Design the wall between four drawers and their outgoing cables; 200 a year. x from cubicle's left, y from frame's face, z from each shelf (1,189.5, 1,387, 1,584.5 and 1,759.5 above the floor).

- Drawer side at x 588.5, between decks at 1,170 and 1,933 and a rear partition at y 415. 4 mm rivets.
- In front, drawer fronts end at x 615 and the cable door starts at 617.5: back this gap. The door's lock cam closes behind y 12 and reaches x 616.
- Control socket: window 68 x 70 at y 82.5, z 80.
- Contact holder: passes at y 350 to 388.5, z 32 to 155; M5 screws from the cable side at y 336, z 144 and y 385, z 21.
- Safety shutter: a tab 3 thick (y 342.5 to 345.5), z 73 to 105 when lifted. It must fall 22 and rise 2, then stop.
- Shelf rivet: y 70, z 27.
- Control wires: tied to the cable side, down at y 170 past all four sockets, then to the rear at 1,200 above the floor.

The front edge does two jobs. It is folded out to x 625, so it covers the 2.5 mm gap between drawers and cable door, then back 12 mm as a lip. The lock's cam catches 9 mm behind that lip, and no separate mullion is needed.

The wall is 1.9 mm galvanised sheet, punched and folded; 200 a year suit standard tools. Flanges at top, bottom and rear take the rivets.

At each shelf one slot guides the shutter's tab. The tab is 32 mm high and the slot 56, which gives exactly 22 mm down and 2 mm up, so its ends are the stops. At 4 mm wide it leaves the 3 mm tab free to fall.

The contact holder passes a 39 x 123 mm window. Its M5 screws bite in collars drawn 1.3 mm out of the sheet: 3.2 mm of thread instead of 1.9, and no loose nuts in the drawer's space.

Lanced bridges on the cable side hold the control wires.

The part in CadQuery (millimetres):

```python
"""Short cable wall. Parts drawers from cables; its front edge is folded into the mullion. Here z runs from the floor, not from each shelf."""

import math
from itertools import accumulate
import cadquery as cq

PANEL_T = 1.52
WALL_T = 1.9
FRAME_THREAD = 5
RIVET_HOLE = 4.1
POST_W = 40
POST_LIP = 12
MID_DECK = 1170
TOP_DECK = 1934.5
INNER_L = POST_W + PANEL_T
BAY_BACK = 415
FLANGE = 28
FLANGE_HOLE = 15  # from a flange's heel to its holes
GAP, MARGIN = 2.5, 15
STACK_TOP = 1928
FRONT_W = 600
MEDIUM = 172.5
LARGE = 195
SHORT_STACK = (MEDIUM, MEDIUM, LARGE, LARGE)
FRONT_DROP, SHELF_LIP = 4, 8  # below the shelf's upper face
BAY_MIDDLE = MARGIN + FRONT_W / 2
BAY_R = 2 * BAY_MIDDLE - INNER_L
WALL_OUT, MULLION_R = BAY_R + WALL_T, 625
WALL_RIVET_YS = (60, 300)
TEST = 35
SHELF_RIVET = (70, 27)
COLLAR_H = 1.3
SHUTTER_Y = 342.5
SHUTTER_T = 3
SHUTTER_DROP = 22
SHUTTER_SPARE = 2
SHUTTER_TAB_ZS = (73, 105)
PLUG_Z = 84
OUT_PITCH = 40
STUB_YS = (355, 385)
STUB_TOP = 27.5
HOLDER_YS = (350, 406)
HOLDER_WALL = 3
HOLDER_SCREWS = ((336, 60), (385, -63))
POCKET = (24, 17.6)
AUX_Y = 100
AUX_Z = 80
AUX_SOCKET = (68, 70)
SOCKET_Y = AUX_Y - TEST / 2  # the plug lies on the socket from connected to test
BRIDGE_L, BRIDGE_W, BRIDGE_H = 22, 5, 4  # lanced for cable ties
SIDE_RUN_Y = 240
SOCKET_RUN_Y = 170
DECK_RUN_Z = MID_DECK + 30
STACK_FIXINGS = (1250, 1850)  # heights at which the cable wall is riveted to the partition


def shelves(stack):
    """The height of each shelf's upper face, from the top down."""
    return [STACK_TOP + GAP + FRONT_DROP - drop for drop in accumulate(size + GAP for size in stack)]


def socket_tie_z(shelf):
    return shelf + AUX_Z + 42


def hump(plane, point, half):
    return (
        cq.Workplane(plane, origin=point)
        .polyline([(-half, 0), (half, 0), (half - BRIDGE_H, BRIDGE_H), (BRIDGE_H - half, BRIDGE_H)])
        .close()
        .extrude(BRIDGE_W / 2, both=True)
    )


def tie_bridge(body, plane, y, z):
    """A strip lanced and raised from the wall's face; the wires run along the plane's x."""
    mitre = WALL_T * math.tan(math.pi / 8) / 2
    raised = hump(plane, (WALL_OUT, y, z), BRIDGE_L / 2 + mitre)
    hollow = hump(plane, (WALL_OUT - WALL_T, y, z), BRIDGE_L / 2 - mitre)
    return body.union(raised).cut(hollow)


SHROUD_BACK = STUB_YS[1] + HOLDER_WALL + 0.5
SHROUD_ZS = (-OUT_PITCH - POCKET[1] / 2 - HOLDER_WALL, OUT_PITCH + STUB_TOP + HOLDER_WALL + 0.5)

shelf_zs = shelves(SHORT_STACK)
holder_screws = [(y, shelf + PLUG_Z + z) for shelf in shelf_zs for y, z in HOLDER_SCREWS]

bottom, top, bend = MID_DECK, TOP_DECK - PANEL_T, 2 * WALL_T
flange_ys = (WALL_RIVET_YS[0] - 20, WALL_RIVET_YS[1] + 20)
flange_w = flange_ys[1] - flange_ys[0]

# the wall with its rear flange and the front edge folded into the mullion
wall = (
    cq.Workplane("XY", origin=(0, 0, bottom + bend))
    .moveTo(BAY_R + FLANGE, BAY_BACK)
    .lineTo(BAY_R + bend, BAY_BACK)
    .tangentArcPoint((-bend, -bend))
    .lineTo(BAY_R, bend)
    .tangentArcPoint((bend, -bend))
    .lineTo(MULLION_R - bend, 0)
    .tangentArcPoint((bend, bend))
    .lineTo(MULLION_R, POST_LIP)
    .lineTo(MULLION_R - WALL_T, POST_LIP)
    .lineTo(MULLION_R - WALL_T, bend)
    .tangentArcPoint((-WALL_T, -WALL_T))
    .lineTo(BAY_R + bend, WALL_T)
    .tangentArcPoint((-WALL_T, WALL_T))
    .lineTo(WALL_OUT, BAY_BACK - bend)
    .tangentArcPoint((WALL_T, WALL_T))
    .lineTo(BAY_R + FLANGE, BAY_BACK - WALL_T)
    .close()
    .extrude(TOP_DECK - SHELF_LIP - 0.5 - bottom - bend)
)
wall = wall.union(
    cq.Workplane("XY", origin=(BAY_R, 2 * bend, top - FLANGE))
    .box(WALL_T, BAY_BACK - 4 * bend, FLANGE - bend, centered=False)
)

# top and bottom flanges
top_flange = (
    cq.Workplane("XZ", origin=(0, flange_ys[1], 0))
    .moveTo(BAY_R + FLANGE, top)
    .lineTo(BAY_R + bend, top)
    .tangentArcPoint((-bend, -bend))
    .lineTo(BAY_R, bottom + FLANGE)
    .lineTo(WALL_OUT, bottom + FLANGE)
    .lineTo(WALL_OUT, top - bend)
    .tangentArcPoint((WALL_T, WALL_T))
    .lineTo(BAY_R + FLANGE, top - WALL_T)
    .close()
    .extrude(flange_w)
)
bottom_flange = (
    cq.Workplane("XZ", origin=(0, flange_ys[1], 0))
    .moveTo(WALL_OUT - FLANGE, bottom)
    .lineTo(WALL_OUT - bend, bottom)
    .tangentArcPoint((bend, bend))
    .lineTo(WALL_OUT, bottom + FLANGE)
    .lineTo(BAY_R, bottom + FLANGE)
    .lineTo(BAY_R, bottom + bend)
    .tangentArcPoint((-WALL_T, -WALL_T))
    .lineTo(WALL_OUT - FLANGE, bottom + WALL_T)
    .close()
    .extrude(flange_w)
)
wall = wall.union(top_flange).union(bottom_flange)

# rivet holes in the flanges
wall = wall.cut(
    cq.Workplane("XY", origin=(0, 0, bottom))
    .pushPoints([(x, y) for x in (BAY_R + FLANGE_HOLE, WALL_OUT - FLANGE_HOLE) for y in WALL_RIVET_YS])
    .circle(RIVET_HOLE / 2)
    .extrude(top - bottom)
)
wall = wall.cut(
    cq.Workplane("XZ", origin=(0, BAY_BACK, 0))
    .pushPoints([(BAY_R + FLANGE_HOLE, z) for z in STACK_FIXINGS])
    .circle(RIVET_HOLE / 2)
    .extrude(WALL_T)
)

# shelf rivets, auxiliary sockets and shrouds
wall = wall.cut(
    cq.Workplane("YZ", origin=(BAY_R, 0, 0))
    .pushPoints([(SHELF_RIVET[0], z + SHELF_RIVET[1]) for z in shelf_zs])
    .circle(RIVET_HOLE / 2)
    .extrude(WALL_T)
)
wall = wall.cut(
    cq.Workplane("YZ", origin=(BAY_R, 0, 0))
    .pushPoints([(SOCKET_Y, z + AUX_Z) for z in shelf_zs])
    .rect(*AUX_SOCKET)
    .extrude(WALL_T)
)
shrouds = [((HOLDER_YS[0] + SHROUD_BACK) / 2, z + PLUG_Z + sum(SHROUD_ZS) / 2) for z in shelf_zs]
wall = wall.cut(
    cq.Workplane("YZ", origin=(BAY_R, 0, 0))
    .pushPoints(shrouds)
    .rect(SHROUD_BACK - HOLDER_YS[0] + 0.6, SHROUD_ZS[1] - SHROUD_ZS[0] + 0.6)
    .extrude(WALL_T)
)

# tapped collars, drawn out of the sheet's face
wall = wall.union(
    cq.Workplane("YZ", origin=(BAY_R, 0, 0))
    .pushPoints(holder_screws)
    .circle((FRAME_THREAD + WALL_T) / 2)
    .extrude(-COLLAR_H)
)
wall = wall.cut(
    cq.Workplane("YZ", origin=(BAY_R - COLLAR_H, 0, 0))
    .pushPoints(holder_screws)
    .circle(FRAME_THREAD / 2)
    .extrude(COLLAR_H + WALL_T)
)

# shutter slots; their ends are the shutters' stops
low, high = SHUTTER_TAB_ZS[0] - SHUTTER_DROP, SHUTTER_TAB_ZS[1] + SHUTTER_SPARE
wall = wall.cut(
    cq.Workplane("YZ", origin=(BAY_R, 0, 0))
    .pushPoints([(SHUTTER_Y + SHUTTER_T / 2, z + (low + high) / 2) for z in shelf_zs])
    .rect(SHUTTER_T + 1, high - low)
    .extrude(WALL_T)
)

for z in shelf_zs:
    wall = tie_bridge(wall, "ZX", SOCKET_RUN_Y, socket_tie_z(z))
wall = tie_bridge(wall, "YX", SIDE_RUN_Y, DECK_RUN_Z)

result = wall
```
